A small robot car rolls at the front on a loose 19 mm nylon ball in a cage. The cage is two upright sheets crossing at right angles, and this is the second of them. Heights are from the ball's centre.

- The first sheet is 3 mm thick. Over the ball it is solid from 9.5 to 12.5 mm up; above that it has a central slot 3.25 mm wide, open at the top.
- A flat plate lies from 13.5 to 16.5 mm up. It has a slot 10.25 mm long and 3.25 mm wide in line with this part.
- A beam closes off the space above 16.5 mm, apart from a 4.8 mm hole over the ball's centre.
- The floor is 9.5 mm below the centre. This part lies along the car, which stands 1.8 degrees nose down.
- The ball is pressed in by hand from below, must not drop out when the car is lifted, and carries up to 6 N.
- Make 1,000 a year.

The ball has to snap past this piece, so it is a spring as well as a guide: 3 mm acetal, laser cut.

Two fingers reach 5 mm below the ball's centre and stay at least 4.15 mm off the floor: 4.5 mm, less 0.35 mm at the front one for the car's tilt. Their tips stand 17.8 mm apart, so each gives way by 0.6 mm as the ball enters and then holds it. The arch has a radius of 9.7 mm, 0.2 mm more than the ball's, so that the ball can roll.

A slot 3.25 mm wide runs up from the arch to 12.5 mm and drops over the first sheet's solid bridge. Above it, a tongue 10 mm wide fills the plate's slot and ends 0.25 mm under the beam. The piece is trapped there and needs no peg. The slot's corners have a radius of 0.25 mm, because this section bends when the fingers spread.

CAD program (build123d, mm):

```python
"""Caster cross."""

from build123d import *

SHEET = 3  # white acetal, set to each batch as measured; the slot's width follows it
PLATE = 3  # red acrylic, set to each batch as measured
PLAY = 0.25  # of a sheet in a slot, and under the flat plate and the beam
STAR_W = SHEET + PLAY
DECK_TOP = 45.5
DECK_UNDER = DECK_TOP - PLATE
SPACER_H = 10
BEAM_TOP = DECK_UNDER - SPACER_H
BALL_D, BALL_Z = 19, 13
BALL_PLAY = 0.2  # on the radius
CROSS_W = 25
CAGE_TOP = BEAM_TOP - PLATE - SHEET - BALL_Z  # above the ball's centre
CAGE_LAP = BALL_D / 2 + SHEET  # where the two cage pieces meet
CAGE_LAP_R = 0.25  # in the lap of the cross, which bends as the ball goes in
CAGE_TIP = 5  # below the ball's centre
CAGE_MOUTH = 17.8  # between the finger tips
TONGUE_W = 10


def outline(*corners, mirrored=False):
    """A face through corners (x, y) or (x, y, radius); mirrored, they are its right half."""
    if mirrored:
        corners += tuple((-x, *rest) for x, *rest in reversed(corners) if x)
    with BuildSketch() as face:
        Polygon(*[corner[:2] for corner in corners], align=None)
        for x, y, *radius in corners:
            if radius:
                fillet(face.vertices().sort_by_distance((x, y, 0))[0], radius[0])
    return face.sketch


def cage(width, top):
    """Two fingers round the ball, whose centre is the origin; it bears on the first sheet, in the slot at the top of their arch."""
    side, mouth = width / 2, CAGE_MOUTH / 2
    blank = outline((side - 0.5, top, 0.3), (side, 0, 12), (mouth + 3, -CAGE_TIP, 1.2), mirrored=True)
    lead_in = outline((mouth, 0), (mouth, 0.9 - CAGE_TIP), (mouth + 0.7, -CAGE_TIP), mirrored=True)
    with BuildSketch() as fingers:
        add(blank)
        with Locations((0, -BALL_PLAY)):
            Circle(BALL_D / 2 + BALL_PLAY, mode=Mode.SUBTRACT)
        add(lead_in, mode=Mode.SUBTRACT)
    return fingers.sketch


shoulder = CAGE_TOP - PLAY
fingers = cage(CROSS_W, shoulder)
tongue = outline((TONGUE_W / 2, shoulder + SHEET, 0.8), (TONGUE_W / 2, shoulder), mirrored=True)
with BuildPart() as cross:
    with BuildSketch():
        add(fingers)
        add(tongue)
        RectangleRounded(STAR_W, CAGE_LAP, CAGE_LAP_R, align=(Align.CENTER, Align.MIN), mode=Mode.SUBTRACT)  # half lap
    extrude(amount=SHEET / 2, both=True)

result = cross.part
```
